This gear sits on a gearmotor that slides a patient board, and drives an equal gear 44 mm away, which will be cut with the same teeth. The motor's shaft is 14 mm in diameter and 30 mm long, from a shoulder 5 mm in front of the flange. It has a 5 mm key and an M5 thread in its end. The mating gear lies 15.5 to 35.5 mm from the flange. Motor and gear are fitted together through a 50 mm bore round the shaft. Torque reaches 42 N·m at about 15 turns a minute, in both directions, with grease. Two go into each trolley, 400 a year.

Equal gears 44 mm apart have 44 mm pitch circles. With module 2 that makes 22 teeth, enough to avoid undercut, and a tip diameter of 48 mm that passes the 50 mm bore.

At 42 N·m the teeth carry 42 / 0.022 = 1.9 kN. Over a 20 mm face the bending stress is about 1,900 / (20 × 2 × 0.33) = 144 MPa. C45 bears that, and induction hardening protects the flanks, which run slowly and build little oil film. The blank is turned, the keyway broached, the teeth hobbed and hardened, and the bore ground last so that it runs true.

A 28 mm hub carries the teeth out to the mating gear and leaves 4.7 mm of metal over the keyway. The whole piece is 30.5 mm long, half a millimetre more than the shaft beyond its shoulder. A washer under the end screw therefore clamps the gear and not the shaft.

The model, in CadQuery:

```python
"""Pinion. Its toothed end is at z = 0, 35.5 mm from the motor's flange, and Z points toward the motor."""

import math
import cadquery as cq


def polar(radius, angle):
    return (radius * math.cos(math.radians(angle)), radius * math.sin(math.radians(angle)))


KEY = 5
MODULE = 2
GEAR_TEETH = 22
GEAR_W = 20
GEAR_SPAN = MODULE * GEAR_TEETH
CASE_H = 41.5
MOTOR_SHAFT_D = 14
MOTOR_SHOULDER = 5
STUB_COLLAR = -6
PINION_L = CASE_H + STUB_COLLAR - MOTOR_SHOULDER
KEYWAY = 2.3
BACKLASH = 0.08

bore = MOTOR_SHAFT_D
length = PINION_L

pitch_r = GEAR_SPAN / 2
base, root, tip = pitch_r * math.cos(math.radians(20)), pitch_r - 1.25 * MODULE, pitch_r + MODULE
involute = lambda r: math.degrees(math.tan(math.acos(base / r)) - math.acos(base / r))
half = lambda r: 90 / GEAR_TEETH - math.degrees(BACKLASH / 2 / pitch_r) + involute(pitch_r) - involute(r)
radii = [base + (tip - base) * f for f in (0, 0.15, 0.4, 0.7, 1)]

teeth = cq.Workplane("XY").moveTo(*polar(root, -half(base)))
for k in range(GEAR_TEETH):
    a, b = 360 / GEAR_TEETH * k, 360 / GEAR_TEETH * (k + 1)
    teeth = (
        teeth.lineTo(*polar(base, a - half(base)))
        .spline([polar(r, a - half(r)) for r in radii[1:]], includeCurrent=True)
        .threePointArc(polar(tip, a), polar(tip, a + half(tip)))
        .spline([polar(r, a + half(r)) for r in radii[-2::-1]], includeCurrent=True)
        .lineTo(*polar(root, a + half(base)))
        .threePointArc(polar(root, (a + b) / 2), polar(root, b - half(base)))
    )

hub = cq.Workplane("XY").circle(bore).extrude(length)
keyway = cq.Workplane("XY").box(bore / 2 + KEYWAY, KEY, length, centered=(False, True, False))

result = (
    teeth.close()
    .extrude(GEAR_W)
    .union(hub)
    .faces(">Z")
    .workplane(origin=(0, 0, length))
    .cskHole(bore, bore + 1, 90)
    .cut(keyway)
)
```
